Each arm of our spraying quadcopter carries a speed controller on top of a round carbon tube, 50 mm in diameter. This part seats the controller on the tube.

Take the tube's axis as datum, with x along the arm and z up. The controller's flat underside lies at z 30. It is 50 wide and 134 long, and its middle is at x -5. Its four ears are 4 thick, with 4.5 holes at x 27 and -27, y 32.5 and -32.5. Leads leave the tube through a 24 mm hole in its top at x 0 and enter the controller from below, so that space must stay open.

Two straps, 11 wide, close round the underside of the tube at x 27 and -27 and pull on this part at the same four points. Their upper faces lie at z -0.5, and their ears are 7.5 thick. Thread-forming screws of 4.2 hold both neighbours: 13 long through the controller's ears, 19 long through the straps'.

The controller weighs 0.33 kg and sees 2.1 g, vibration and spray. Yearly need: 400.

Four hundred small, lightly loaded pieces with a round seat and an open middle suit printing in PA12, with no tool to pay for.

The body is a frame 66 long and 50 wide, as wide as the controller. Its opening of 43 x 45 leaves the leads free to rise straight from the tube into the controller. Only 5 mm lies between the tube's crown and the controller, so they bend inside the tube. The end bars rest on the tube through a 50 mm bore and leave 5 mm of nylon over its crown.

At each ear a column 11 wide runs from z 0.5 up to the controller. A 3.4 pilot goes right through it, so one hole takes two thread-forming screws: the controller's from above and the strap's from below. In 29.5 mm of height their tips do not meet. The columns stop 0.5 above the tube's centre plane, which leaves 1 mm to the straps. The screws therefore clamp the tube before the faces touch.

The model, in build123d:

```python
"""Controller saddle."""

from build123d import *

TUBE_D = 50
ESC_W = 50
ESC_Z = 30
SADDLE_L = 66
STRAP_X = 27
STRAP_W = 11
STRAP_SCREW_V = 32.5
CUT = Mode.SUBTRACT
BASE = (Align.CENTER, Align.CENTER, Align.MIN)


def at(point, way=(0, 0, 1), across=None):
    """A place whose z points along way."""
    return Location(Plane(origin=point, z_dir=way, x_dir=across))


def slab(xs, ys, zs, mode=Mode.ADD):
    """A box between two values on each axis."""
    spans = (xs, ys, zs)
    with Locations(tuple(sum(s) / 2 for s in spans)):
        Box(*(abs(s[1] - s[0]) for s in spans), mode=mode)


def rod(d, start, end, mode=Mode.ADD):
    """A cylinder from one point to another; a bare number is a height on the z axis."""
    start, end = (Vector(0, 0, p) if isinstance(p, (int, float)) else Vector(p) for p in (start, end))
    with Locations(at(start, end - start)):
        Cylinder(d / 2, (end - start).length, align=BASE, mode=mode)


def bore(d, start, end):
    rod(d, start, end, CUT)


def outline(points, plane=Plane.XY, radius=0):
    """A closed sketch through the points, its corners rounded if a radius is given."""
    with BuildSketch(plane) as sketch:
        with BuildLine():
            Polyline(*points, close=True)
        make_face()
        if radius:
            fillet(sketch.vertices(), radius)
    return sketch.sketch


def prism(points, low, high, radius=0, mode=Mode.ADD):
    extrude(outline(points, Plane.XY.offset(low), radius), high - low, dir=(0, 0, 1), mode=mode)


def pad(xs, ys, zs, radius, mode=Mode.ADD):
    """A box with rounded upright edges."""
    prism([(xs[0], ys[0]), (xs[1], ys[0]), (xs[1], ys[1]), (xs[0], ys[1])], *zs, radius, mode)


with BuildPart() as saddle:
    pad((-SADDLE_L / 2, SADDLE_L / 2), (-ESC_W / 2, ESC_W / 2), (12, ESC_Z), 3)
    pad((STRAP_W / 2 - STRAP_X, STRAP_X - STRAP_W / 2), (2.5 - ESC_W / 2, ESC_W / 2 - 2.5), (0, ESC_Z), 2, CUT)  # the leads come up here
    with GridLocations(2 * STRAP_X, 1, 2, 1):
        slab((-STRAP_W / 2, STRAP_W / 2), (-STRAP_SCREW_V, STRAP_SCREW_V), (0.5, ESC_Z))
    with GridLocations(2 * STRAP_X, 2 * STRAP_SCREW_V, 2, 2):
        rod(STRAP_W, 0.5, ESC_Z)
        bore(3.4, 0, ESC_Z)  # pilot of a thread-forming screw from each end
    bore(TUBE_D, (-SADDLE_L, 0, 0), (SADDLE_L, 0, 0))

result = saddle.part
```
